This fork rolls on the forearm of a small six-axis arm and holds the swinging hand. Datum: swing axis (y) crossing the roll axis (x), z up, in mm.

- Rear: reducer face x=-142.5, pilot 59, twelve M3 on 52; shaft seal 32 by 4; cable sleeve, pilot 28, flange 58.6 on x=-136.5. The forearm's neck, 102 across, ends at x=-138; its zero line for the roll is on the left at z=8.
- Hand: 66 wide, sweep radius 58. A snap-in plug, rim 63 by 1.5, shuts off the cables at x=-60.
- Left: reducer, 70 across. Motor, 40 square, 87 long, along y at x=-87.5.
- Plates on y=±45: M3 at (x,z) (-100,±30), (-45,±33); 4 mm pins at (-76,30), (-50,-20).
- Right: journal, pilot 38, rim 44 by 2.5; 8 mm stop pin at (-29,0).
- Left: M8x1 cartridge at (-33,-25), seat y=44.
- Air fittings M8x1: x=-113, y=±6, ±18, z=45. Socket M12x1: x=-112, y=27, z=-38.
- 120 N at x=155.

Motor, cables and fittings share one hollow behind the hand, so the fork is sand cast in A356-T6 round cores and then milled from six sides.

The slot is 69 mm wide, which leaves the hand 1.5 mm on each side, and its floor at x = -60 is 2 mm clear of the sweep. The cheeks are 10.5 mm thick. The left one is opened to 72 mm for the reducer and keeps about 7.5 mm round its nose.

The motor room is open to both sides, 53 × 44 mm. The motor enters from the left, and its tail can be reached from the right.

The M12 socket's seat is milled from a cast pad, 22 mm square about the socket and down to z = -39.5. Without it the casting curves up to about z = -34 toward the outside and the rear, 4 mm short of the seat at z = -38, and about a quarter of the socket's 14 mm hexagon would bear on nothing.

At the rear a 6 mm web lies between reducer and sleeve flange, so one ring of twelve screws clamps all three. The load bends this joint with 120 × 0.2975 = 35.7 N m. The most loaded screw then sees 4 × 35.7 / (12 × 0.052) = 229 N, which is little for an M3.

The model, in CadQuery:

```python
"""Wrist fork."""

import math
import cadquery as cq

OFFSET = 20
FOREARM = 260
WALL = 5
DRAFT = 0.02  # of cast faces
LEAD = 0.5  # lead-in chamfer
PITCH = {3: 0.5, 8: 1, 12: 1}
CLEAR = {3: 3.4}
GEAR = {17: dict(od=80, pilot=59, inner_pcd=52, cam=41),
        14: dict(od=70, pilot=49, inner_pcd=43, cam=33)}
SEAL = {24: (24, 32, 4)}
STAGE = {"A5": dict(span=87.5, flange=2.5)}
A4_FACE = 117.5
A5_FACE = 42.5
A5_MOTOR = (-STAGE["A5"]["span"], 0)
A4_STUB = (24, 3.5)
A4_PILOT = 28
A4_GAUGE = (93, 28)
A5_GAUGE = (-33, -25)
GAUGE_LUG = 10
GAUGE_THREAD = 8
ZERO_LINE = (1, 0.4)  # wide, deep
ELBOW_HALF = 49
NECK_END = 122
WRIST_OUTLINE = (-88, 45, 4000)  # far centre, end radius, side radius
WRIST_HALF, WRIST_GAP, WRIST_FLOOR, WRIST_SHOULDER = A5_FACE + STAGE["A5"]["flange"], 34.5, -60, -132.5
WRIST_ROOT, WRIST_COLLAR, WRIST_SPIGOT, WRIST_WINDOW = A4_FACE - FOREARM, 50, 32.5, 60
PLUG_D, PLUG_T, PLUG_GROOVE, PLUG_TONGUE = 63, 1.5, (61.6, 2), (14, 1.2, 10)  # the tongues: wide, thick, long
WRIST_PLATE_SCREWS, WRIST_PINS = [(-100, 30), (-100, -30), (-45, 33), (-45, -33)], [(-76, 30), (-50, -20)]
AIR_OUT, AIR_PAD = [(-113, y) for y in (-18, -6, 6, 18)], 45
USER_OUT, USER_PAD = (-112, 27), -38
SWING_HALF = 33
A5_STOP = (-29, 0)

# Workplanes by the way they face
RIGHT, LEFT = "YZ", "ZY"  # +X, -X
BACK, FRONT = "ZX", "XZ"  # +Y, -Y
UP, DOWN = "XY", "YX"  # +Z, -Z


def on_x(x, spots=((0, 0),)):
    return [(x, y, z) for y, z in spots]


def on_y(y, spots=((0, 0),)):
    return [(x, y, z) for x, z in spots]


def on_z(z, spots):
    return [(x, y, z) for x, y in spots]


def circle(pcd, count):
    """Points of a bolt circle, spaced evenly, half a step off the axis."""
    angles = [(k + 0.5) * math.tau / count for k in range(count)]
    return [(pcd / 2 * math.cos(a), pcd / 2 * math.sin(a)) for a in angles]


def cutters(cuts):
    """What the cuts take away. A tapped hole is drilled three pitches deeper than its thread."""
    solids = []
    for kind, points, out, d, depth in cuts:
        r = d / 2
        shape = [(0, 0), (r, 0), (r, -depth), (0, -depth)]
        if kind == "tap":
            core, end = (d - PITCH[d]) / 2, depth + 3 * PITCH[d]
            shape = [(0, 0), (r, 0), (r, -depth), (core, -depth), (core, -end), (0, -end - 0.36 * core)]
        if kind == "ream":
            shape = [(0, 0), (r, 0), (r, -depth - 0.3), (r - 0.1, -depth - 0.3), (r - 0.1, -depth - 1), (0, -depth - 1 - 0.36 * (r - 0.1))]
        if kind == "bore":
            shape = [(0, 0), (r + LEAD, 0), (r, -LEAD), (r, -depth), (0, -depth)]
        tool = cq.Workplane("XZ").polyline(shape).close().revolve(360, (0, 0, 0), (0, 1, 0)).val()
        solids += [tool.moved(cq.Location(cq.Plane.named(out, p))) for p in points]
    return cq.Workplane().newObject(solids)


def block(x0, x1, y0, y1, z0, z1):
    return cq.Workplane().box(x1 - x0, y1 - y0, z1 - z0, centered=False).translate((x0, y0, z0))


def drafted(x0, x1, z0, z1, half):
    """A block of these sizes at its sides, which swells toward the mould's parting at y = 0."""
    wires = [cq.Wire.makePolygon([cq.Vector(x0 - k, y, z0 - k), cq.Vector(x1 + k, y, z0 - k),
                                  cq.Vector(x1 + k, y, z1 + k), cq.Vector(x0 - k, y, z1 + k)], close=True)
             for y, k in ((-half, 0), (0, DRAFT * half), (half, 0))]
    return cq.Workplane(obj=cq.Solid.makeLoft(wires, True))


def rod(start, out, d, length):
    return cq.Workplane(out, origin=start).circle(d / 2).extrude(length)


def turned(profile):
    """A half section (x, r), revolved about the X axis."""
    return cq.Workplane("XY").polyline(profile).close().revolve(360, (0, 0, 0), (1, 0, 0))


def zero_line(y, start, end):
    """An engraved line in the left side."""
    width, depth = ZERO_LINE
    return (cq.Workplane("XZ", origin=(0, y - depth, 0))
            .center((start[0] + end[0]) / 2, start[1])
            .slot2D(end[0] - start[0] + width, width)
            .extrude(-3))


def outline(y, inset=0):
    """A closed chain of tangent arcs in the side plane at y."""
    x, end, side = WRIST_OUTLINE
    rise = math.sqrt((side - end) ** 2 - (x / 2) ** 2)
    r, bow = end - inset, side - inset - rise
    dx, dz = -r * x / 2 / (side - end), r * rise / (side - end)
    return (cq.Workplane("XZ", origin=(0, y, 0))
            .moveTo(x - dx, dz)
            .threePointArc((x / 2, bow), (dx, dz))
            .threePointArc((r, 0), (dx, -dz))
            .threePointArc((x / 2, -bow), (x - dx, -dz))
            .threePointArc((x - r, 0), (x - dx, dz))
            .close().val())


def gauge_cuts(at, inner):
    return [("spot", on_y(inner + GAUGE_LUG + 8, [at]), BACK, 12, 8), ("tap", on_y(inner + GAUGE_LUG, [at]), BACK, GAUGE_THREAD, GAUGE_LUG + 2)]


WEB, WEB_RELIEF, JOURNAL_SEAT = 6, 0.6, (38, 44, 2.5)
WRIST_WEB = WRIST_ROOT + WEB
COLLAR_LINE = (ELBOW_HALF, *((x, A4_GAUGE[1] - OFFSET) for x in (NECK_END - FOREARM - 1, WRIST_SHOULDER + 2)))
# machined features: kind (bore, pocket, spot, drill, ream or tap), points, way out, diameter, depth
WRIST_CUTS = [("bore", on_x(WRIST_ROOT - 1.5), LEFT, GEAR[17]["pilot"], 1.5), ("pocket", on_x(WRIST_ROOT), LEFT, GEAR[17]["cam"] + 2, WEB_RELIEF),
              ("bore", on_x(WRIST_ROOT + WEB_RELIEF), LEFT, *SEAL[A4_STUB[0]][1:]), ("pocket", on_x(WRIST_ROOT + WEB_RELIEF), LEFT, A4_PILOT, 9),
              ("drill", on_x(WRIST_ROOT, circle(GEAR[17]["inner_pcd"], 12)), LEFT, CLEAR[3], 9),
              ("pocket", on_x(WRIST_FLOOR), RIGHT, WRIST_WINDOW, PLUG_TONGUE[2] + 3), ("pocket", on_x(WRIST_WEB + 3), RIGHT, WRIST_WINDOW - 0.5, 3),
              ("pocket", on_x(WRIST_FLOOR), RIGHT, PLUG_D, PLUG_T), ("pocket", on_x(WRIST_FLOOR - PLUG_TONGUE[2] + PLUG_GROOVE[1]), RIGHT, *PLUG_GROOVE),
              ("pocket", on_y(WRIST_HALF), BACK, GEAR[14]["od"] + 2, 13), ("pocket", on_y(-WRIST_HALF), FRONT, *JOURNAL_SEAT[1:]),
              ("bore", on_y(2.5 - WRIST_HALF), FRONT, JOURNAL_SEAT[0], 10), *gauge_cuts(A5_GAUGE, SWING_HALF + 1),
              ("spot", on_y(-WRIST_HALF, [A5_STOP]), FRONT, 10, 1.5), ("ream", on_y(-WRIST_HALF, [A5_STOP]), FRONT, 8, 11),
              *(cut for y, out in ((WRIST_HALF, BACK), (-WRIST_HALF, FRONT))
                for cut in (("tap", on_y(y, WRIST_PLATE_SCREWS), out, 3, 7), ("ream", on_y(y, WRIST_PINS), out, 4, 6))),
              ("spot", on_z(AIR_PAD + 5, AIR_OUT), UP, 11, 5), ("tap", on_z(AIR_PAD, AIR_OUT), UP, 8, 11),
              ("spot", on_z(USER_PAD - 8, [USER_OUT]), DOWN, 19, 8), ("tap", on_z(USER_PAD, [USER_OUT]), DOWN, 12, 9)]


def wrist_slab(inset=0, half=WRIST_HALF):
    levels = [(-half, half / 30), (0, 0), (half, half / 30)]
    return cq.Workplane(obj=cq.Solid.makeLoft([outline(y, inset + more) for y, more in levels], True))


def socket_pad(half=11):
    """The cast pad from which the M12 socket's seat is milled"""
    x, y = USER_OUT
    return (drafted(x - half, x + half, USER_PAD - 1.5, USER_PAD + 13, y + half)
            .intersect(block(x - 20, x + 20, y - half, y + 20, -60, 0)))


def wrist_outside():
    seam = NECK_END - FOREARM + 1
    return (turned([(WRIST_ROOT - 1.5, 0), (-96, 0), (-96, 42), (-122, WRIST_COLLAR - 1), (seam, WRIST_COLLAR),
                    (seam, WRIST_SPIGOT), (WRIST_ROOT - 1.5, WRIST_SPIGOT)])
            .union(wrist_slab(0, WRIST_HALF + 3))
            .union(drafted(-120, -100, 30, AIR_PAD + 1.5, 25))
            .union(socket_pad())
            .cut(block(WRIST_SHOULDER, 60, WRIST_HALF, 60, -60, 60))
            .cut(block(WRIST_SHOULDER, 60, -60, -WRIST_HALF, -60, 60)))


def wrist_gap():
    return cq.Workplane().box(150, 2 * WRIST_GAP, 160).edges("|Z").fillet(2).translate((WRIST_FLOOR + 75, 0, 0))


def wrist_room():
    """The bay of the A5 motor, open to both sides"""
    motor = (cq.Workplane().box(53, 2 * (WRIST_HALF + 3), 44).edges("|Y").fillet(5)
             .translate((A5_MOTOR[0] - 4.5, 0, 0)))
    room = (wrist_slab(WALL - 1)
            .union(turned([(WRIST_WEB + 1.5, 0), (-98, 0), (-98, 37), (-122, 42), (-131, 42), (-131, 31), (WRIST_WEB + 1.5, 31)]))
            .intersect(block(-150, WRIST_FLOOR - 4.5, 6 - WRIST_HALF, WRIST_HALF - 6, -60, 40))
            .cut(rod((*USER_OUT, -60), UP, 27, 27))
            .cut(block(-120, -106, -40, 40, AIR_PAD - 8, 60))
            .union(motor))
    for z in (-50, 25):
        room = room.cut(block(WRIST_FLOOR - PLUG_TONGUE[2] - 1.5, WRIST_FLOOR, -10, 10, z, z + 25))
    return (room
            .union(rod((WRIST_FLOOR - 14, 0, 0), RIGHT, WRIST_WINDOW - 3, 16))
            .union(rod((WRIST_ROOT - 5, 0, 0), RIGHT, 20, 15)))


result = (wrist_outside()
          .cut(wrist_gap())
          .cut(wrist_room())
          .cut(cutters(WRIST_CUTS))
          .cut(zero_line(*COLLAR_LINE)))
```
